An absolute encoder counts its shaft's turns partly by the slow drift of this gear against the shaft. It meshes with a brass pinion of 23 teeth, module 0.8 and 20 degrees, 18.8 mm away, which turns at up to 4000 rpm and is slid in from the rear after the gear is in place. Its brass spindle has a knurl 5.1 mm across and 4 mm long, ending at a head 8.5 mm across on the rear side. It drives only a small magnet and two tiny ball bearings, dry, inside a sealed housing; 6,000 are made a year.

With 18.8 mm between centres and 23 teeth opposite, module 0.8 leaves 24 teeth here, so each shaft turn shifts the wheel by 15 degrees against the shaft. The load is almost nothing, but the mesh runs dry at speed. Acetal on brass suits that, and a moulded gear needs no cutting.

The pair has 0.22 mm of backlash, room for the plastic to swell and warm. That is 1.3 degrees at this wheel, far below the 15 it has to tell apart.

The wheel is 4 mm wide, the knurl's length. Recesses 1 mm deep on both faces leave a 2 mm web between an 8.5 mm hub and a rim 1.8 mm thick under the teeth, so no section is heavy enough to sink. The 5 mm bore presses onto the knurl. On the rear face the teeth are pointed, over 1 mm near the root and 0.7 mm at the pitch circle, since the pinion arrives from there.

CAD program (FreeCAD, mm):

```python
"""Wheel 24."""

import math
import FreeCAD as App
import Part
from FreeCAD import Vector

MODULE = 0.8
BACKLASH = 0.22
GEAR_W = 4
POINT_W, POINT_L, POINT_ANGLE = 2.14, 1.45, 30  # the ends of the teeth that meet first are pointed: each gap opens to this width
WHEEL_BORE, WHEEL_HUB_D, WHEEL_RIM, WHEEL_WEB = 5, 8.5, 1.8, 2


def polar(radius, angle):
    return Vector(radius * math.cos(math.radians(angle)), radius * math.sin(math.radians(angle)), 0)


def gear_face(teeth):
    """Involute teeth of 20 degrees, one of them on +X."""
    pitch = MODULE * teeth / 2
    base, tip, root = pitch * math.cos(math.radians(20)), pitch + MODULE, pitch - 1.25 * MODULE
    involute = lambda r: math.tan(a := math.acos(min(base / r, 1))) - a
    half = lambda r: math.degrees((math.pi * MODULE - BACKLASH) / 4 / pitch + involute(pitch) - involute(r))
    radii = [base + (tip - base) * (k / 4) ** 1.5 for k in range(5)]
    edges = []
    for k in range(teeth):
        mid, step = 360 * k / teeth, 360 / teeth
        sides = []
        for way in (-1, 1):
            line = Part.LineSegment(polar(root, mid + way * half(root)), polar(base, mid + way * half(base)))
            flank = Part.BSplineCurve()
            flank.interpolate([polar(r, mid + way * half(r)) for r in radii])
            sides.append([line.toShape(), flank.toShape()])
        tip_arc = Part.Arc(polar(tip, mid - half(tip)), polar(tip, mid), polar(tip, mid + half(tip)))
        root_arc = Part.Arc(polar(root, mid + half(root)), polar(root, mid + step / 2), polar(root, mid + step - half(root)))
        edges += sides[0] + [tip_arc.toShape()] + sides[1][::-1] + [root_arc.toShape()]
    return Part.Face(Part.Wire(edges))


def point_radius(teeth):
    """Where the round inner end of each gap's flare has its centre, just outside the root; at the face the flare cuts a little into the rim."""
    return MODULE * (teeth / 2 - 1.25) + 0.3


def tooth_points(teeth):
    """What comes off the ends of the teeth on the upper face, to point them."""
    x, low = point_radius(teeth), GEAR_W - POINT_L
    wide = POINT_W / 2
    narrow = wide - POINT_L * math.tan(math.radians(POINT_ANGLE))
    # half a cone toward the axis, and a straight channel outward
    inner = Part.makeCone(narrow, wide, POINT_L, Vector(x, 0, low), Vector(0, 0, 1), 180)
    inner = inner.rotated(Vector(x, 0, 0), Vector(0, 0, 1), 90)
    profile = Part.makePolygon([
        Vector(x, -narrow, low),
        Vector(x, narrow, low),
        Vector(x, wide, GEAR_W),
        Vector(x, -wide, GEAR_W),
        Vector(x, -narrow, low),
    ])
    channel = Part.Face(profile).extrude(Vector(4 * MODULE, 0, 0))
    flare = inner.fuse(channel).removeSplitter()
    return [flare.rotated(Vector(0, 0, 0), Vector(0, 0, 1), 360 * (k + 0.5) / teeth) for k in range(teeth)]


teeth = 24

hub, rim, recess = WHEEL_HUB_D / 2, MODULE * (teeth / 2 - 1.25) - WHEEL_RIM, (GEAR_W - WHEEL_WEB) / 2

wheel = gear_face(teeth).extrude(Vector(0, 0, GEAR_W))
wheel = wheel.cut(tooth_points(teeth))

# the recess between hub and rim, rounded at its floor, on both faces
ring = Part.makeCone(rim, rim - 0.2, recess).cut(Part.makeCone(hub, hub + 0.2, recess))
floor_edges = [e for e in ring.Edges if type(e.Curve) == Part.Circle and abs(e.CenterOfMass.z - recess) < 1e-4]
ring = ring.makeFillet(0.4, floor_edges)
wheel = wheel.cut(ring)
wheel = wheel.cut(ring.mirror(Vector(0, 0, GEAR_W / 2), Vector(0, 0, 1)))

wheel = wheel.cut(Part.makeCylinder(WHEEL_BORE / 2, GEAR_W + 2, Vector(0, 0, -1)))

result = wheel
Part.show(result)
```
